- Body of a spring balancer that relieves a robot's shoulder. It swings on two pins while a rod pulls a piston through it against nested springs.
- Datum: the pin axis, with lengths along the rod, positive toward the rod's exit.
- Pins: Ø40, one from each side, reaching in to 132 mm from the middle. They run in needle bearings Ø47 × 20. The cheeks that hold them stand 310 mm apart.
- Springs: Ø246 outside. Piston: Ø248, its back at −216 mm when home, with an M20 screw head standing 20 mm behind it.
- Exit end: a cover Ø296 with a Ø257.9 spigot 5 mm deep seats at 292 mm, on eight M10 screws on Ø276. It takes 26 kN of spring thrust.
- Rear end: a jack screw must reach the piston during assembly. A thin Ø132 cover closes the opening later.
- 2,000 a year, in a damp room.

This is a pot with two side bosses, needed 2,000 times a year, so I cast it in sand in ductile iron and machine only the seats.

The bore is Ø254, which gives the piston 3 mm all round. The wall is 13 mm. Spring thrust hardly loads it: 26 kN over π × 267 × 13 mm² is 2.4 MPa. Toward the mouth the outside grows from Ø280 to Ø298 to make room for the M10 threads, 22 mm deep, and a Ø258 recess centres the cover.

The Ø84 bosses end 153 mm from the middle, 2 mm short of each cheek. Their pockets are 22 mm deep for the 20 mm bearings and stay blind, so the can's wall is closed behind them.

The rear floor lies at −227 mm, 11 mm behind the piston. A Ø90 opening in it takes the screw head and lets the jack screw through. Four M6 threads hold the rear cover. A Ø36 boss on the side has a Ø10 drain hole along its axis, 29 mm through into the bore. The can lies about level on the robot with this boss underneath, and in a damp room the water that condenses inside would have no way out without the hole, and would rust the springs.

CAD program (build123d, mm):

```python
"""Balancer can."""

import math
from functools import cache
from typing import NamedTuple
from build123d import *

STOCK = 3  # on the machined faces of castings
PITCH = {4: 0.7, 5: 0.8, 6: 1, 8: 1.25, 10: 1.5, 12: 1.75, 16: 2, 20: 2.5, 24: 3}
TAP_DRILL = {4: 3.3, 5: 4.2, 6: 5, 8: 6.8, 10: 8.5, 12: 10.2, 16: 14, 20: 17.5, 24: 21}
WAYS = {s + a: Vector(*(int(s + "1") * (a == b) for b in "XYZ")) for s in "+-" for a in "XYZ"}
CENTRE = ((0, 0),)


def point(axis, level, u=0, v=0):
    """A point at a level along an axis; u and v are the other two coordinates, in the order x, y, z."""
    return Vector({"X": (level, u, v), "Y": (u, level, v), "Z": (u, v, level)}[axis[-1]])


def seat(way, level, u=0, v=0):
    """A place whose z axis points the given way."""
    return Plane(point(way, level, u, v), x_dir=(0, 1, 0) if way[-1] == "X" else (1, 0, 0), z_dir=WAYS[way]).location


def polar(radius, angle, centre=(0, 0)):
    return centre[0] + radius * math.cos(math.radians(angle)), centre[1] + radius * math.sin(math.radians(angle))


def circle_of(count, d, first=0, centre=(0, 0)):
    return [polar(d / 2, first + 360 * k / count, centre) for k in range(count)]


def joined_arcs(arcs):
    """A face on XY bounded by arcs (start, middle, end) and the straight lines between them."""
    edges = []
    for (a, middle, b), following in zip(arcs, arcs[1:] + arcs[:1]):
        if (b - a).length > 1e-6:
            edges.append(Edge.make_three_point_arc(a, middle, b))
        if (following[0] - b).length > 1e-6:
            edges.append(Edge.make_line(b, following[0]))
    return Face(Wire(edges))


def outline(corners):
    """A polygon of corners (u, v) or, rounded, (u, v, radius)."""
    spots, arcs = [Vector(*c[:2]) for c in corners], []
    for k, (corner, p) in enumerate(zip(corners, spots)):
        radius = corner[2] if len(corner) > 2 else 0
        a, b = (spots[k - 1] - p).normalized(), (spots[(k + 1) % len(spots)] - p).normalized()
        half = math.radians(a.get_angle(b)) / 2
        middle = p + (a + b).normalized() * (radius / math.sin(half) - radius) if radius else p
        arcs.append((p + a * (radius / math.tan(half)), middle, p + b * (radius / math.tan(half))))
    return joined_arcs(arcs)


def turned(axis, profile, centre=(0, 0), mode=Mode.ADD):
    """Revolves corners (radius, level) or (radius, level, rounding) about an axis."""
    origin, along, out = point(axis, 0, *centre), point(axis, 1), point(axis, 0, *polar(1, 263))
    revolve(Plane(origin, x_dir=out, z_dir=out.cross(along)) * outline(profile), Axis(origin, along), mode=mode)


def blend(radius):
    """Rounds the inside corners that the last feature made."""
    fillet(edges(Select.NEW), radius)


def sleeve(d, start, end, bore=0, edge=0):
    """The profile of a plain ring or disc."""
    return [(bore / 2, start), (d / 2, start, edge), (d / 2, end, edge), (bore / 2, end)]


class Cut(NamedTuple):
    """A machined feature on the face that looks the given way: face, shoulder (round a spigot), bore, drill, ream, sink or tap."""
    kind: str
    way: str
    level: float
    d: float
    depth: float = STOCK
    at: tuple = CENTRE
    opening: float = 0  # the diameter already open in its floor, or that of the spigot
    fine: float = 0  # the pitch of a fine thread

    @property
    def pitch(self):
        return self.fine or PITCH[self.d]

    @property
    def tap_drill(self):
        return self.d - self.fine if self.fine else TAP_DRILL[self.d]


def machine(cuts):
    """Takes the machined features off the piece that is being built."""
    tools = []
    for c in cuts:
        r = c.d / 2
        if c.kind in ("face", "shoulder"):
            profile = sleeve(c.d + 1, 0, c.depth + 1, c.opening * (c.kind == "shoulder"))
        elif c.kind == "tap":
            core, floor = c.tap_drill / 2, -c.depth - 2 * c.pitch
            profile = [(0, 0), (r, 0), (r, -c.depth), (core, -c.depth), (core, floor), (0, floor - 0.6 * core)]
        elif c.kind == "bore":
            profile = [(0, 0), (r + 0.6, 0), (r, -0.6), (r, -c.depth), (0, -c.depth)]
        else:
            profile = sleeve(c.d, -c.depth, 0)
        tool = Solid.revolve(Plane.XZ * outline(profile), 360, Axis.Z)
        tools += [seat(c.way, c.level, *p) * tool for p in c.at]
    if tools:
        add(tools, mode=Mode.SUBTRACT)


def finished(casting, *cuts):
    with BuildPart() as piece:
        add(casting)
        for group in cuts:
            machine(group)
    return piece.part


CHEEK_INSIDE = 155
CAN_REAR, CAN_MOUTH, CAN_BORE = -240, 292, 254
CAN_BOSS, DRAIN_BOSS = CHEEK_INSIDE - 2, (156, 0, -75)
HEAD_SCREWS, END_SCREWS = circle_of(8, 276, 22.5), circle_of(4, 112)
CAN_CUTS = [Cut("face", "+Z", CAN_MOUTH, 298, opening=246), Cut("bore", "+Z", CAN_MOUTH, CAN_BORE + 4, 6, opening=246), Cut("tap", "+Z", CAN_MOUTH, 10, 22, HEAD_SCREWS),
            Cut("bore", "+Y", CAN_BOSS, 47, 22), Cut("bore", "-Y", -CAN_BOSS, 47, 22),
            Cut("drill", "+X", DRAIN_BOSS[0], 10, DRAIN_BOSS[0] - CAN_BORE / 2 + 1, [DRAIN_BOSS[1:]])]  # the drain, 1 mm past the wall of the bore
CAN_TOOLING = [Cut("tap", "-Z", CAN_REAR - 6, 6, 22, END_SCREWS)]


@cache
def can_casting():
    with BuildPart() as can:
        turned("Z", [(0, CAN_REAR - 6), (68, CAN_REAR - 6), (72, CAN_REAR), (140, CAN_REAR, 32), (140, 215, 20), (149, 235, 20), (149, CAN_MOUTH), (0, CAN_MOUTH)])
        turned("Y", sleeve(84, -CAN_BOSS, CAN_BOSS, edge=4))
        blend(10)
        turned("X", sleeve(36, 100, DRAIN_BOSS[0], edge=6), DRAIN_BOSS[1:])
        blend(6)
        turned("Z", [(0, -250), (45, -250), (45, CAN_REAR + 13), (CAN_BORE / 2, CAN_REAR + 13, 12), (CAN_BORE / 2, 300), (0, 300)], mode=Mode.SUBTRACT)
    return can.part


result = finished(can_casting(), CAN_TOOLING, CAN_CUTS)
```
